- Hand clip that holds a pool robot's cover and tray together. The owner opens it to empty the filters.
- Datum: the robot's axis, heights above the floor.
- Cover: a plastic bar, 4.4 mm thick, at radius 170.8 and height 87, held at both ends in a notch 28.6 mm wide. The clip swings on it by up to 100° and goes on from outside.
- Tray: a downward-facing step at height 40, from radius 163 outward, in a recess 21 mm wide. A bead below the step, 0.75 mm deep, has its ramps between radius 166.2 and 169.4. The wall behind the clip runs from radius 169.3 at height 22 to 170.2 at 69, then steps out to 171.5 at most, up to the rim at 82.
- Load: the tray hangs on four clips while the robot is lifted with up to 150 N. The share is uneven.
- Must open with wet fingers and stay on the bar.
- Sun, chlorinated water. 200,000 a year.

Snapping on, swinging and latching in one piece asks for a tough plastic that can flex. I mould it in PC, 28 mm wide to fill the notch.

- The knuckle's seat is 4.64 mm for the 4.4 mm bar, and its mouth 4.0 mm, so it snaps on from outside.
- The upper jaw, which carries the tray, bears over the full width. The lower jaw is only two fingers, 4 mm wide, at the ends. There the bar is held, so snapping bends it less. I estimate 90 N to fit, to be tested.
- A hook, 16 mm wide, reaches under the step. Its barb slides over the tray's bead and overlaps it by 0.65 mm. The ramp is longer for closing, 1.8 mm, than for opening, 1.1 mm.
- The hook pulls well inboard of the 2.2 mm plate and tends to bend it. Side ribs make the section 5 mm deep.
- A window over the hook lets the mould form it without a slide. Only the jaw needs one.

The model, in CadQuery:

```python
"""Clip, drawn shut. Its origin lies on the bar's axis, at radius 170.8 and height 87; x points away from the robot's axis, z up."""

import math
import cadquery as cq

BAR_R, BAR_Z, BAR_D = 170.8, 87, 4.4
CLIP_W, CLIP_L, CLIP_BACK, CLIP_FACE, KNUCKLE_R = 28, 64, 3.2, 5.4, 4.3
CATCH_Z = 40
HOOK_W = 16
HOOK_T = 3.2
CATCH_H, CREST_R, LEAD_IN, LET_GO = 0.75, 166, 1.8, 1.1  # barb and bead: height, the barb's crest, and the lengths of the two ramps
JAW_GRIP, JAW_FINGER, JAW_ROOT, JAW_ROOT_R = 0.2, 4, 1.5, 2  # grip on the bar a side; the lower jaw's two fingers: width, root and its radius


def tan(degrees):
    return math.tan(math.radians(degrees))


def rib(width, z0, z1, x0, x1, draft=1.0):
    """A block with these sides at x0, drafted toward x1."""
    s = abs(x1 - x0) * tan(draft)
    return (
        cq.Workplane("YZ", origin=(x0, 0, (z0 + z1) / 2))
        .rect(width, z1 - z0)
        .workplane(offset=x1 - x0)
        .rect(width - 2 * s, z1 - z0 - 2 * s)
        .loft(ruled=True)
    )


def prism(profile, start, end):
    """A profile of (x, z) drawn along y."""
    return cq.Workplane("XZ", origin=(0, end, 0)).polyline(profile).close().extrude(end - start)


def rod(r, start, end):
    """A round bar or cross hole along y."""
    return cq.Workplane("XZ", origin=(0, end, 0)).circle(r).extrude(end - start)


HOOK_Z, CREST = CATCH_Z - CATCH_H - 0.1 - BAR_Z, CREST_R - BAR_R
CLIP_PLATE = [(CLIP_FACE, 5 - CLIP_L), (CLIP_FACE + 2, 0.6 - CLIP_L), (CLIP_FACE + 0.3, -CLIP_L), (CLIP_BACK, 4.6 - CLIP_L)]


def clip_jaw(start, end):
    """The room in the clip's knuckle: the bar's seat, and the mouth that it snaps through."""
    mouth = BAR_D / 2 - JAW_GRIP
    return rod(BAR_D / 2 + 0.12, start, end).union(
        prism([(0, mouth), (-1.9, mouth), (-5, mouth + 1.2), (-5, -mouth - 1.2), (-1.9, -mouth), (0, -mouth)], start, end)
    )


half, tip, top = CLIP_W / 2, CREST - 0.3 - LEAD_IN, HOOK_Z + CATCH_H

hook = prism(
    [(CLIP_BACK + 1, top), (CREST - 0.3, top), (tip, HOOK_Z - 0.1), (tip, HOOK_Z - HOOK_T + 0.6), (CLIP_BACK + 1, HOOK_Z - HOOK_T - 0.2)],
    -HOOK_W,
    HOOK_W,
).intersect(rib(HOOK_W, -CLIP_L, 0, CLIP_FACE, tip - 1))

# over the hook; it leaves the barb standing
window = prism(
    [(CREST - LET_GO, top + CATCH_H), (CREST + LET_GO, HOOK_Z), (CLIP_FACE + 1, HOOK_Z - 0.13), (CLIP_FACE + 1, HOOK_Z + 2.15), (CREST - LET_GO, HOOK_Z + 2)],
    -HOOK_W,
    HOOK_W,
).intersect(rib(HOOK_W + 1, -CLIP_L, 0, tip, CLIP_FACE + 2, -0.7))

# the lower jaw snaps only at its ends, where the bar is held
root, flare = half - JAW_FINGER, (JAW_ROOT + KNUCKLE_R) * tan(1)
relief = (
    cq.Workplane("XY")
    .polyline([(-KNUCKLE_R, -root - flare), (JAW_ROOT, -root), (JAW_ROOT, root), (-KNUCKLE_R, root + flare)])
    .close()
    .extrude(-(KNUCKLE_R + 1))
    .edges("|Z and >X")
    .fillet(JAW_ROOT_R)
)

clip = prism([(0, KNUCKLE_R), (CLIP_FACE, KNUCKLE_R), *CLIP_PLATE, (CLIP_BACK, -KNUCKLE_R), (0, -KNUCKLE_R)], -half, half)
for x, z, radius in ((CLIP_FACE, KNUCKLE_R, 3), (*CLIP_PLATE[0], 6), (*CLIP_PLATE[3], 8)):
    clip = clip.edges(cq.selectors.NearestToPointSelector((x, 0, z))).fillet(radius)
clip = clip.union(rod(KNUCKLE_R, -half, half))

for y in (half - 0.8, 0.8 - half):
    clip = clip.union(
        prism([(CLIP_BACK + 1, -17), (0.4, -20), (0.4, 8 - CLIP_L), (CLIP_BACK + 1, 5.5 - CLIP_L)], y - 0.8, y + 0.8)
    )  # side ribs
for z in (-22, -35):
    clip = clip.union(
        prism([(CLIP_BACK + 1, z), (0.8, z - 0.1), (0.8, z - 1.3), (CLIP_BACK + 1, z - 1.4)], 1 - half, half - 1)
    )  # cross ribs
for z0, z1 in ((-22.5, HOOK_Z + 4), (HOOK_Z - 1, 7 - CLIP_L)):
    clip = clip.union(
        prism([(CLIP_BACK + 1, z0), (1, z0 - 0.1), (1, z1 + 0.1), (CLIP_BACK + 1, z1)], -0.6, 0.6)
    )  # middle rib

clip = (
    clip.union(hook)
    .cut(window)
    .intersect(rib(CLIP_W, -CLIP_L - 5, 10, CLIP_FACE + 3, tip - 1, 0.7))
    .cut(clip_jaw(-20, 20))
    .cut(relief)
    .cut(cq.Workplane("XY").box(3.1, 40, 12).translate((-4.45, 0, 0)))  # blunts the jaws
)

result = clip
```
